A linear actuator needs a housing 107.5 mm long between its gearbox and its front cap, which both follow the housing's outline; it guides the drive nut and holds the limit switches. Measured from the screw's axis, the nut is 22.8 mm across, cut flat at x = 8 on the side of the switches, with grooves at 135° and 225° at least 5.26 mm wide, with floors at 9.2 mm radius, through which 0.9 N m must be held; a switch strip 10.6 mm wide and 0.8 mm thick stands with its back at x = 17.5, with 0.4 mm solder joints and a 0.2 mm film behind it, and in front switches 5.8 mm wide that reach in to x = 10.2. M2.5 screws enter both ends at (13, ±5.6) and the sides at 135° and 225°, 4.5 mm from the lower end; a motor's surface lies at x = -14.5, spray and dust must stay out, and 50,000 are made a year.

Everything that the nut and switches need runs the full length, so it can all lie in one extruded section. After sawing, only the ends and two side holes are machined.

The section is round about the screw, 13 mm in radius with a 1.4 mm wall, and tapers out to x = 19.5 for the switches. That leaves 1.5 mm to the motor.

Two keys, 5 mm wide, reach in to 9.5 mm radius. Each takes 900 / (2 x 10.5) = 43 N. They also thicken the wall to 3.5 mm where the side screws enter, and about six turns of M2.5 engage.

Two ports of 2.05 mm are tapped M2.5, 10 mm deep at each end. They open toward the inside by a 1.1 mm gap, which spares the die two thin closed cores. Behind them, slots of 0.95 mm take the edges of the strip. A recess 9 mm wide and 1 mm deep clears the solder joints and film.

The part in build123d (millimetres):

```python
"""Outer tube."""

from math import cos, radians, sin, tan
from build123d import *

GASKET_GAP = 0.8
SEAM_GAP = 0.6
BOX_END = 19.5
LUG_H = 14
COVER_H = 12.9
BASE_H = 5.5
PAD_H = 1.7
Z_BASE = LUG_H + COVER_H + SEAM_GAP
Z_DECK = Z_BASE + BASE_H
EAR_ANGLES = (225, 135)
Z_EAR_SCREW = 40
TUBE_R = 13
TUBE_TAPER = 21
TUBE_CORNER = 3
TUBE_WALL = 1.4
TUBE_L = 107.5
Z_TUBE = Z_DECK + PAD_H + GASKET_GAP
PORTS, PORT_D, PORT_TAP = [(13, 5.6), (13, -5.6)], 2.05, 10  # M2.5
KEY_W = 5
KEY_R = 9.5
STRIP_X = 17.5
STRIP_SLOT = 0.95
RECESS_W = 9
RECESS_H = 1
LOW = (Align.CENTER, Align.CENTER, Align.MIN)
CUT = Mode.SUBTRACT


def polar(r, angle):
    return r * cos(radians(angle)), r * sin(radians(angle))


def rounds(places, d, z0, z1, draft=0, mode=Mode.ADD):
    """Bosses or holes along z: d across at z0, narrowing toward z1 by the draft."""
    r = [d / 2, d / 2 - abs(z1 - z0) * tan(radians(draft))][:: 1 if z1 > z0 else -1]
    with Locations(*[(x, y, min(z0, z1)) for x, y in places]):
        if draft:
            Cone(*r, abs(z1 - z0), align=LOW, mode=mode)
        else:
            Cylinder(d / 2, abs(z1 - z0), align=LOW, mode=mode)


def tube_outline(inset=0):
    """Round about the screw, drawn out toward +x for the switches."""
    r, end = TUBE_R - inset, BOX_END - inset
    x, y = polar(r, 90 - TUBE_TAPER)
    tip = y - (end - x) * tan(radians(TUBE_TAPER))
    with BuildSketch() as outline:
        with BuildLine():
            Polyline((x, -y), (end, -tip), (end, tip), (x, y))
            ThreePointArc((x, y), (-r, 0), (x, -y))
        make_face()
        fillet(outline.vertices().group_by(Axis.X)[-1], TUBE_CORNER - 1.5 * inset)
    return outline.sketch


def radial(angle, r, z):
    """A place at radius r whose own z points outward."""
    return Rot(0, 0, angle) * Pos(r, 0, z) * Rot(0, 90, 0)


def tube_section():
    """Two keys for the nut, two open screw ports with a slot for the switch strip behind each, and a recess for its film"""
    with BuildSketch() as room:
        add(tube_outline(TUBE_WALL))
        with Locations(*[Rot(0, 0, a) * Pos(KEY_R + 2, 0) for a in EAR_ANGLES]):
            RectangleRounded(4, KEY_W, 0.4, mode=CUT)
        with Locations((STRIP_X, 0)):
            Rectangle(2, TUBE_R, align=(Align.MIN, Align.CENTER), mode=CUT)
            RectangleRounded(2 * RECESS_H, RECESS_W, 0.2)
        for x, y in PORTS:
            with Locations((STRIP_X - STRIP_SLOT - 3, 7.6 * y / abs(y))):
                RectangleRounded(6, 8, 0.5, mode=CUT)
            with Locations((x, y)):
                Circle(PORT_D / 2)
                Rectangle(3, 1.1, align=(Align.MAX, Align.CENTER))
    return tube_outline() - room.sketch


with BuildPart() as tube:
    extrude(tube_section(), TUBE_L, dir=(0, 0, 1))
    rounds(PORTS, 2.5, 0, PORT_TAP, mode=CUT)
    rounds(PORTS, 2.5, TUBE_L - PORT_TAP, TUBE_L, mode=CUT)
    with Locations(*[radial(a, TUBE_R - 2, Z_EAR_SCREW - Z_TUBE) for a in EAR_ANGLES]):
        Cylinder(1.25, 5, mode=CUT)

result = tube.part
```
